Design the gear that the traction motor drives. Depths are measured down from the motor's mounting face.

- Motor shaft: 22 mm, ending at 23 mm. Its key is 6 mm wide, stands 2.5 mm over the shaft, and lies between 6 and 16 mm.
- Motor spigot: ends at 5 mm.
- Room round the shaft: 52 mm across, down to 18 mm.
- Oil seal: 28 mm track; housed from 18 to 25 mm, its lip between 20 and 23 mm. Oil must not reach the motor.
- Three planets: 27 teeth, module 1.25, on a radius of 28.125 mm, from 37 to 53 mm. Their ring has 72 teeth; the stage is 5:1.

It turns at 3000 rpm with 10 N·m, and 27 N·m at the peak. The vehicle reverses all day, so play on the shaft would hammer the key. The motor must come off for service with the gear on it. 200 a year.

A stage of 5:1 with a ring of 72 needs 18 teeth, 25 mm over the tips. That is too small to bore for a 22 mm shaft, so the gear hangs below the shaft's end and widens above into a hub.

The hub is 48 mm across, from 5.5 to 16 mm deep. A slit of 6.1 mm runs right through it and does two jobs: it takes the 6 mm key, and it lets two M4 screws close the hub on the shaft, which removes the play that reversing would hammer. The key carries the peak: 27 N·m at 12 mm is about 2.2 kN.

The slit stops at 19 mm, before the seal's lip, and the bore is blind at 23 mm, so oil has no way through. Between seal track and teeth an 18 mm neck, smaller than the tooth roots, lets the hob run out. The neck is 12 mm long, so the hob may be 40 mm across at most: the usual one of 50 mm would cut 0.7 mm into the seal track and 2.4 mm into the hub.

The teeth are case hardened; bore and seal track are ground.

The part in FreeCAD (millimetres):

```python
"""Input sun. z points up toward the motor, whose mounting face is at z = 193; a depth below that face is 193 - z."""

import FreeCAD as App
import Part
from FreeCAD import Vector
from math import acos, cos, degrees, pi, radians, sin, tan

EDGE = 0.5  # lead-in chamfer
CLEAR = {3: 3.4, 4: 4.5, 5: 5.5, 6: 6.6, 8: 9}
INPUT_SEAL = (28, 40, 7)
GEAR_MODULE = 1.25
SUN_TEETH = 18
BACKLASH = 0.08
PLANET_W = 16
PLANET_WASHER_T = 1
CARRIER_FACES = (131.5, 139)
PLANET_Z = CARRIER_FACES[1] + PLANET_WASHER_T
BARREL_SCREW_SEAT = 175
MOTOR_Z = 193
SEAL_Z = BARREL_SCREW_SEAT - INPUT_SEAL[2]
MOTOR_SPIGOT = 5
MOTOR_SHAFT_D = 22
MOTOR_SHAFT = 23
CLAMP_D, CLAMP_Z, CLAMP_SEAT, CLAMP_SCREW_X, CLAMP_SCREW_Z, SLIT_Z = 48, 177, 6, 17, 182, 174
MOTOR_KEY_W = 6
SLIT_W = MOTOR_KEY_W + 0.1  # the clamp's slit is also the keyway


def polar(r, angle):
    return Vector(r * cos(radians(angle)), r * sin(radians(angle)), 0)


def chamfered(profile):
    """The corners of a turned profile: (r, z) or (r, z, chamfer)."""
    points = []
    for before, p, after in zip(profile[-1:] + profile[:-1], profile, profile[1:] + profile[:1]):
        corner = Vector(p[0], 0, p[1])
        if len(p) == 3:
            points += [corner + (Vector(q[0], 0, q[1]) - corner).normalize() * p[2] for q in (before, after)]
        else:
            points.append(corner)
    return points


def turned(profile):
    points = chamfered(profile)
    face = Part.Face(Part.makePolygon(points + points[:1]))
    return face.revolve(Vector(0, 0, 0), Vector(0, 0, 1), 360)


def involute_flank(module, teeth, root, tip, thinning, steps=2):
    """Radius and half angle of a 20 degree tooth, from root to tip."""
    pitch, pressure = module * teeth / 2, radians(20)
    base = pitch * cos(pressure)
    start = max(root, base)

    def half_angle(r):
        roll = acos(min(base / r, 1))
        return degrees((pi * module / 2 - thinning) / (2 * pitch) + tan(pressure) - pressure - tan(roll) + roll)

    flank = [(r, half_angle(r)) for r in (start + (tip - start) * k / steps for k in range(steps + 1))]
    return ([(root, flank[0][1])] if root < base else []) + flank


def gear_outline(module, teeth, root, tip, thinning):
    """Spur teeth with one tooth on +x."""
    flank = involute_flank(module, teeth, root, tip, thinning)
    step, edges = 360 / teeth, []
    for middle in (step * k for k in range(teeth)):
        left, right = [[polar(r, middle + side * a) for r, a in flank] for side in (-1, 1)]
        if len(left) > 3:
            edges.append(Part.LineSegment(left[0], left[1]).toShape())
        edges.append(Part.Arc(*left[-3:]).toShape())
        edges.append(Part.Arc(left[-1], polar(tip, middle), right[-1]).toShape())
        edges.append(Part.Arc(right[-1], right[-2], right[-3]).toShape())
        if len(right) > 3:
            edges.append(Part.LineSegment(right[1], right[0]).toShape())
        edges.append(Part.Arc(right[0], polar(root, middle + step / 2), polar(root, middle + step - flank[0][1])).toShape())
    return Part.Face(Part.Wire(edges))


def tip_r(module, teeth):
    return module * (teeth / 2 + 1)


def root_r(module, teeth):
    return module * (teeth / 2 - 1.25)


def spur_gear(blank, module, teeth, start, end):
    outline = gear_outline(module, teeth, root_r(module, teeth), tip_r(module, teeth) + 0.1, BACKLASH)
    outline.translate(Vector(0, 0, start))
    # the blank's seam lies in a tooth gap, so every tooth has a whole tip
    seamed = turned(blank).rotated(Vector(0, 0, 0), Vector(0, 0, 1), 180 / teeth)
    return outline.extrude(Vector(0, 0, end - start)).common(seamed)


SUN_R, SUN_HUB_TOP, SUN_NECK_D = tip_r(GEAR_MODULE, SUN_TEETH), MOTOR_Z - MOTOR_SPIGOT - 0.5, 18
SUN_BLANK = [(0, PLANET_Z), (SUN_R, PLANET_Z, EDGE), (SUN_R, PLANET_Z + PLANET_W), (0, PLANET_Z + PLANET_W)]
SUN_HUB = [(0, PLANET_Z + PLANET_W), (SUN_NECK_D / 2, PLANET_Z + PLANET_W), (SUN_NECK_D / 2, SEAL_Z),
           (INPUT_SEAL[0] / 2, SEAL_Z, 1), (INPUT_SEAL[0] / 2, CLAMP_Z), (CLAMP_D / 2, CLAMP_Z, EDGE), (CLAMP_D / 2, SUN_HUB_TOP, EDGE),
           (MOTOR_SHAFT_D / 2, SUN_HUB_TOP, EDGE), (MOTOR_SHAFT_D / 2, MOTOR_Z - MOTOR_SHAFT), (0, MOTOR_Z - MOTOR_SHAFT)]

part = spur_gear(SUN_BLANK, GEAR_MODULE, SUN_TEETH, PLANET_Z, PLANET_Z + PLANET_W).fuse(turned(SUN_HUB))
part = part.cut(Part.makeBox(CLAMP_D + 2, SLIT_W, MOTOR_SHAFT, Vector(-CLAMP_D / 2 - 1, -SLIT_W / 2, SLIT_Z)))
for side in (-1, 1):
    seat = Vector(side * CLAMP_SCREW_X, CLAMP_SEAT, CLAMP_SCREW_Z)
    part = part.cut(Part.makeCylinder(4, CLAMP_D / 2, seat, Vector(0, 1, 0)))
    part = part.cut(Part.makeCylinder(CLEAR[4] / 2, CLAMP_SEAT, seat, Vector(0, -1, 0)))
    part = part.cut(Part.makeCylinder(4 / 2, CLAMP_D, seat, Vector(0, -1, 0)))

result = part.removeSplitter()
Part.show(result)
```
